Design the lid of a dustpan that its own handle opens and shuts. Datum: the hinge axis at mid-width, lid shut, pan level as on the floor but lifted off it.

- Hinge leaf: 293 mm long, reaching 12.5 mm forward. You rest on its upper face, 0.9 mm below the axis, sloping 10° down to the front.
- Seat: two side rims, outer faces 154.2 mm from the middle, crests at radius 169.0 mm about a line 16.7 mm behind and 169.7 mm below.
- Pan's front edge: 124.4 mm forward, 78.8 mm below. Cover it.
- Handle: a 16 mm tube that passes through you. Its foot, up to 19.4 mm wide, starts 67.5 mm from a pivot 26.4 mm forward and 49.8 mm below. Below the foot a yoke of 7 mm wire crosses under you, 57 mm from the pivot and reaching 121 mm to each side. The handle swings from level forward, where you are shut, to 19° behind upright, opening you by 127.5°, and pushes with up to 25 N.

Dry litter, some glowing; damp floors; hands reach the front edge. 20,000 a year.

Glowing litter and a light push suit 0.6 mm DC01, powder coated. The sheet is stretch-formed, since so shallow a curve would spring back from a plain bend. Its inside radius is 169.15 mm, which leaves 0.15 mm over the rims for paint. It is 313 mm wide, and flanges 4 mm deep lap the rims with 1.7 mm clear each side. Two ribs, about 100 mm long and 1.5 mm high, stiffen the curve.

The handle runs through a slot 26 mm wide and about 56 mm long, which clears the foot by 3.3 mm each side. The slot's far end is where the handle presses the lid shut. At its hinge end a 23 mm wide tongue curls outward through 70° at about 14 mm radius. The yoke starts the lid from inside, against the sheet beside the slot; from about 8° on the tube lifts it on a round face instead of a cut edge. The free edge is hemmed outward by 3 mm, for stiffness and for hands. This hem reaches 1.7 mm below the pan's front edge, so the lid shuts fully only with the pan lifted.

The model, in OpenSCAD:

```openscad
/*
Lid, as it lies in the die.

The origin is the hinge's axis at mid-width, and the chord lies along -y.
Turned 32 degrees about x, front down, it lies shut as in the brief.
*/

$fn = 96;
LID_STEP = 1;  // degrees per facet of the lid's curve
BEND_STEP = 3;  // of the tongue and the hem
CORNER_STEP = 9;  // of the pressed corners
RIB_STEP = 6;  // across the ribs

T = 0.6;  // sheet of the pan's sides and the lid
WRAP_T = 0.8;  // sheet of the pan's floor and hood
BEND_R = 1.2;  // inside radius of pressed corners; a hem's is half its sheet
LAND = 13;
MOUTH_R = 167;
SEAM_H = 2 * T + WRAP_T;  // the side rims stand so far out of the floor and hood
LEAF_T = 0.8;
KNUCKLE_D = 3.4;
LID_PLAY = 0.15;  // room for two coats between the shut lid and the side rims
OFFSET = SEAM_H + LID_PLAY - LEAF_T;
LID_W = 313;
LID_FLANGE = 4;
LID_R = MOUTH_R + OFFSET;
LID_TURN = 48;
LID_ROOT = 4;  // from the axis to the sheet's edge
LID_RISE = 22;  // slope of the hinge land in the die
HEM_W = 309;
HEM = [[0, T / 2, -180], [3, 0, 0]];  // the free edge is hemmed on the outside
RIB_X = 90;
RIB_FROM = 9;  // ribs and slot are placed by degrees of the lid's curve
RIB_TURN = 31;
RIB_R = 6;
RIB_H = 1.5;
RIB_ARC = 48;  // half the arc of a rib's section, which ends below the sheet's outside face
SLOT_W = 26;
SLOT_R = 4;
SLOT_FROM = 18.5;
SLOT_TO = 37.5;
TONGUE_W = 23;
TONGUE = [[0, 15, -70]];  // the slot's near end curls outward: a cam that meets the tube above its foot

// The unit vector at this angle in the YZ plane.
function toward(angle) = [cos(angle), sin(angle)];

function reverse(list) = [for (i = [len(list) - 1:-1:0]) list[i]];

// The line of straights and arcs that the rows [straight, radius, turn] give,
// set out to its right by grow.
function contour(rows, grow, start, heading, i = 0) =
    i == len(rows) ? [] :
    let (
        straight = rows[i][0],
        radius = rows[i][1],
        turn = rows[i][2],
        side = sign(turn),
        bend = start + straight * toward(heading),
        centre = bend + side * radius * toward(heading + 90),
        from = heading - 90 * side,
        steps = ceil(abs(turn) / BEND_STEP)
    )
    concat(
        i == 0 ? [start + grow * toward(heading - 90)] : [],
        straight > 0 ? [bend + grow * toward(heading - 90)] : [],
        turn != 0
            ? [for (k = [1:steps]) centre + (radius + grow * side) * toward(from + turn * k / steps)]
            : [],
        contour(rows, grow, centre + radius * toward(from + turn), heading + turn, i + 1)
    );

// The sheet between two such lines, centred on the YZ plane.
module strip(rows, width, start, heading, outer = 0, inner = -T) {
    rotate([90, 0, 90])
        linear_extrude(width, center = true)
            polygon(concat(
                contour(rows, outer, start, heading),
                reverse(contour(rows, inner, start, heading))
            ));
}

LID_HEADING = 180 - LID_RISE;
LID_CENTRE = (KNUCKLE_D / 2 + LID_R) * toward(LID_HEADING + 90) + LAND * toward(LID_HEADING);

// The point at so many degrees of the lid's curve.
function lid_point(turn, grow) = LID_CENTRE + (LID_R + grow) * toward(LID_HEADING - 90 + turn);

// The hinge land and the lid's curve, set out by grow.
function lid_line(grow) = concat(
    [lid_point(0, grow) - (LAND - LID_ROOT) * toward(LID_HEADING)],
    [for (turn = [0:LID_STEP:LID_TURN]) lid_point(turn, grow)]
);

SLOT_NEAR = lid_point(SLOT_FROM, LEAF_T + T)[0];
SLOT_FAR = lid_point(SLOT_TO, LEAF_T + T)[0];

// The frame of the lid's curve: z is its axis, x points to so many degrees of it.
module on_curve(turn = 0) {
    rotate([90, 0, 90])
        translate(LID_CENTRE)
            rotate(LID_HEADING - 90 + turn)
                children();
}

// The section of the lid's inside face, or with grow = T of its outside face,
// as points [height, x] from one flange's edge to the other's.
function lid_face(grow) =
    let (
        low = LEAF_T + T - LID_FLANGE,
        side = LID_W / 2 - T + grow,
        r = BEND_R + grow,
        h = LEAF_T + grow - r
    )
    concat(
        [[low, side]],
        [for (a = [90:-CORNER_STEP:0]) [h + r * cos(a), side - r + r * sin(a)]],
        [for (a = [0:-CORNER_STEP:-90]) [h + r * cos(a), r - side + r * sin(a)]],
        [[low, -side]]
    );

// The flanged sheet, without ribs and slot.
module lid_sheet() {
    section = concat(lid_face(T), reverse(lid_face(0)));
    m = len(section);
    n = len(lid_line(0));
    polyhedron(
        points = [for (p = section) for (q = lid_line(p[0])) [p[1], q[0], q[1]]],
        faces = concat(
            [[for (i = [0:m - 1]) i * n]],
            [[for (i = [m - 1:-1:0]) i * n + n - 1]],
            [for (i = [0:m - 1]) for (k = [0:n - 2])
                let (j = (i + 1) % m)
                [i * n + k, i * n + k + 1, j * n + k + 1, j * n + k]]
        ),
        convexity = 6
    );
}

// Half of a ball's cap, which closes the rib's far end.
module rib_end(r) {
    translate([LID_R + LEAF_T + RIB_H - RIB_R, 0, 0])
        rotate([0, 90, 0])
            rotate_extrude(angle = 180, $fn = 36)
                polygon(concat(
                    [[0, r * cos(RIB_ARC)]],
                    [for (a = [0:RIB_STEP:RIB_ARC]) [r * sin(a), r * cos(a)]]
                ));
}

// A round-ended bar along the lid's curve, which stands RIB_H out of it.
module lid_rib(grow) {
    r = RIB_R + grow;
    on_curve(RIB_FROM)
        hull() {
            rotate(LID_STEP)
                rotate_extrude(angle = RIB_TURN - 2 * LID_STEP, $fn = 360 / LID_STEP)
                    translate([LID_R + LEAF_T + RIB_H - RIB_R, 0])
                        polygon([for (a = [-RIB_ARC:RIB_STEP:RIB_ARC]) r * toward(a)]);
            mirror([0, 1, 0]) rib_end(r);
            rotate(RIB_TURN) rib_end(r);
        }
}

module ribs(grow) {
    for (x = [-RIB_X, RIB_X])
        translate([x, 0, 0]) lid_rib(grow);
}

module slot() {
    linear_extrude(2 * LID_R, center = true)
        hull() {
            for (x = [-1, 1])
                translate([x * (SLOT_W / 2 - SLOT_R), SLOT_FAR + SLOT_R]) circle(SLOT_R);
            translate([-SLOT_W / 2, SLOT_FAR + SLOT_R])
                square([SLOT_W, SLOT_NEAR - SLOT_FAR - SLOT_R]);
        }
}

// The tongue and the hem are rooted a little way back in the sheet.
module tongue() {
    strip(
        concat([[0, LID_R, LID_STEP]], TONGUE), TONGUE_W,
        start = lid_point(SLOT_FROM - LID_STEP, 0),
        heading = LID_HEADING + SLOT_FROM - LID_STEP,
        outer = LEAF_T + T, inner = LEAF_T
    );
}

module hem() {
    strip(
        concat([[0, LID_R + LEAF_T + T, LID_STEP]], HEM), HEM_W,
        start = lid_point(LID_TURN - LID_STEP, LEAF_T + T),
        heading = LID_HEADING + LID_TURN - LID_STEP
    );
}

module lid() {
    difference() {
        union() {
            lid_sheet();
            // the ribs' outside, down to the middle of the sheet
            difference() {
                ribs(T);
                on_curve() cylinder(h = LID_W, r = LID_R + LEAF_T + T / 2, center = true);
            }
        }
        ribs(0);
        slot();
    }
    tongue();
    hem();
}

lid();
```
